Inside a sealed tube, an electronics tray is fixed at one end only. Two supports under a power module hold up its free end and take the module's heat to the tube, which lies in the sea. Design the support.

1. The tube's bore is 156. Measure from its axis.
2. The tray's flat underside lies 22 below the axis.
3. The module on the tray is 90 wide. Each support meets two of its M4 threads, 36 to each side, whose screws come up from below through the tray.
4. Heat: 30 W for each support, with no fan.
5. Tray and support slide in and out lengthwise as one.
6. Dry air inside. 80 a year.

Heat and fit decide this piece. Aluminium 6061-T6 conducts well, and it stays bare because the air is dry and a film would only hinder the contact. It is milled from flat bar, 15 thick.

The shape is a T. Its bar is as wide as the module, 90, and 8 thick, with a 4.5 hole at each side for the screws. The stem is 50 wide, so the screw heads stay reachable beside it. Through 50 × 15 mm of metal and about 48 mm of height, 30 W costs 0.048 × 30 / (167 × 0.00075) = 11.5 K.

The foot is an arc of 77.9 radius, 0.1 under the bore's. The tray therefore slides freely, yet when the foot rests on the tube the gap at its edges is under 0.01 mm, so nearly the whole foot passes heat. The joint is dry, though, and costs more than the stem: if roughness and gap leave 0.01 mm of air on average, 30 W takes 0.00001 × 30 / (0.026 × 0.00075) = 15 K, which makes about 27 K from bar to tube. This needs the tray's weight on the foot: held 0.1 clear of the tube, the joint would cost ten times as much. Fillets of 5 join stem and bar.

The part in build123d (millimetres):

```python
"""Heat shoe. Carries the tray's free end, and leads its module's heat to the tube. Drawn flat: y counts from the tube's axis."""

from build123d import *

CLEAR = {3: 3.4, 4: 4.5, 5: 5.5, 6: 6.6, 8: 9.0, 12: 13.5}
POD_BORE = 156
TRAY_SHEET = 2
TRAY_DROP = 20
MODULE = (90, 104, 26)
MODULE_SCREWS = [(x, y) for x in (-36, 36) for y in (-44, 44)]
SHOE_THICK, SHOE_BAR, SHOE_STEM, SHOE_R = 15, 8, 50, POD_BORE / 2 - 0.1
LOW, HIGH = (Align.CENTER, Align.CENTER, Align.MIN), (Align.CENTER, Align.CENTER, Align.MAX)
AFT = (0, 1, 0)


def facing(point, way):
    """A place whose z axis points along way."""
    return Plane(point, z_dir=way).location


def outline(corners, inset=0):
    """A flat face from its corners."""
    with BuildSketch(mode=Mode.PRIVATE) as sketch:
        Polygon(*[c[:2] for c in corners], align=None)
        for x, y, size in (c for c in corners if len(c) > 2):
            (fillet if size > 0 else chamfer)(sketch.vertices().sort_by_distance((x, y, 0))[0], abs(size))
    face = Face(sketch.face().outer_wire().offset_2d(-inset)) if inset else sketch.face()
    return face if face.normal_at().Z > 0 else -face


def both_sides(half):
    return half + [(-c[0], *c[1:]) for c in reversed(half)]


def drill(diameter, depth):
    Cylinder(diameter / 2, depth, align=HIGH, mode=Mode.SUBTRACT)


top, half = -TRAY_DROP - TRAY_SHEET, MODULE[0] / 2
with BuildPart() as shoe:
    extrude(outline(both_sides([(half, top), (half, top - SHOE_BAR), (SHOE_STEM / 2, top - SHOE_BAR, 5), (SHOE_STEM / 2, -POD_BORE)])), SHOE_THICK)
    Cylinder(SHOE_R, SHOE_THICK, align=LOW, rotation=(0, 0, 90), mode=Mode.INTERSECT)
    with Locations(*[facing((x, top, SHOE_THICK / 2), AFT) for x, y in MODULE_SCREWS if y > 0]):
        drill(CLEAR[4], SHOE_BAR)

result = shoe.part
```
